Sixty governors a year, for music boxes, need this arbor, which takes its drive from a brass gear and passes it on to a worm wheel at about 80 rpm. It runs between two 4 mm brass cheeks, inner faces 28.5 mm apart, in 2 mm holes. Measured from the left inner face, the driving gear (72 teeth, module 0.5, profile shift −0.4, cut for 0.1 mm of backlash) lies at 11.5 to 13.5 mm with its axis 20.5 mm away, and the worm wheel (3 mm bore, 2 mm thick) must sit at 19.5 to 21.5 mm. Forced winding puts about 13 N on the teeth.

The centre distance leaves 10 teeth for the pinion. That few would be undercut at standard proportions, so the profile is shifted by +0.4 module, which almost removes the undercut and matches the gear's −0.4. The backlash is already in the gear, so these teeth keep their full thickness.

Teeth and arbor are one piece of C45 steel, turned and hobbed: with a root only 4.15 mm across, a separate pinion would have little wall left round a bore. The shaft is 3.5 mm on one side of the teeth and 4 mm on the other, both below the root, so the hob runs out freely. The teeth are 5 mm long, 1.5 mm more than the gear at each side.

The 4 mm part ends at 19.5 mm as the worm wheel's shoulder, followed by a 3.03 mm press seat. The pivots are 1.95 mm, with 0.1 mm of end play at each cheek.

CAD program (FreeCAD, mm):

```python
"""Third pinion, drawn along z from the end of its left pivot, 3 mm outside the left cheek's inner face.

The x values are places along the same axis, with that inner face at BLOCK_X.
"""

from math import acos, cos, degrees, pi, radians, sin, tan

import FreeCAD as App
import Part
from FreeCAD import Vector


def polar(r, angle, z=0):
    return Vector(r * cos(radians(angle)), r * sin(radians(angle)), z)


PLAY = 0.05
TURNED_TIGHT = 0.03
PLATE_T = 3
SMALL_GEAR = (0.5, 10, 0.4)
SMALL_BACKLASH = 0
WORM_X = 230
BLOCK_X = 209.5
BLOCK_L = 28.5
SECOND_X = 221
WHEEL_T = 2


def stepped(*steps):
    """A shaft along z; each step is its diameter and the z at which it ends."""
    starts = [0] + [z for _, z in steps]
    cylinders = [Part.makeCylinder(d / 2, end - start, Vector(0, 0, start)) for (d, end), start in zip(steps, starts)]
    return cylinders[0].multiFuse(cylinders[1:])


def gear(module, teeth, shift, backlash, z=0):
    """An involute gear's outline at height z, with a tooth on the x axis."""
    angle = radians(20)
    r = module * teeth / 2
    base, tip, root = r * cos(angle), r + module * (1 + shift), r - module * (1.25 - shift)

    def half(q):
        """Half the angle that a tooth spans at radius q."""
        thickness = pi * module / 2 + 2 * shift * module * tan(angle) - backlash
        return degrees(thickness / 2 / r + tan(angle) - angle - tan(acos(base / q)) + acos(base / q))

    low = max(base, root)
    middle = (low + tip) / 2
    edges = []
    for k in range(teeth):
        at, following = 360 * k / teeth, 360 * (k + 1) / teeth
        rise = [polar(q, at - half(q), z) for q in (low, middle, tip)]
        fall = [polar(q, at + half(q), z) for q in (tip, middle, low)]
        gap = [fall[-1]]
        if root < base:
            gap += [polar(root, at + half(low), z), polar(root, following - half(low), z)]
        gap.append(polar(low, following - half(low), z))
        edges += [
            Part.Arc(*rise).toShape(),
            Part.LineSegment(rise[-1], fall[0]).toShape(),
            Part.Arc(*fall).toShape(),
            *Part.makePolygon(gap).Edges,
        ]
    return Part.Wire(edges)


def pinion_arbor(*steps):
    """A pivot at each end, and between them these diameters up to these x."""
    start, end = BLOCK_X - PLATE_T, BLOCK_X + BLOCK_L
    return stepped(*[(d, x - start) for d, x in [(2 - PLAY, BLOCK_X + 0.1), *steps, (3 + TURNED_TIGHT, end - 0.1), (2 - PLAY, end + PLATE_T)]])


THIRD_TEETH = (SECOND_X - 1.5, SECOND_X + 3.5)

z0, z1 = (x - BLOCK_X + PLATE_T for x in THIRD_TEETH)
arbor = pinion_arbor((3.5, THIRD_TEETH[0]), (4, WORM_X - WHEEL_T / 2))
teeth = Part.Face(gear(*SMALL_GEAR, backlash=SMALL_BACKLASH, z=z0)).extrude(Vector(0, 0, z1 - z0))

result = arbor.fuse(teeth).removeSplitter()
Part.show(result)
```
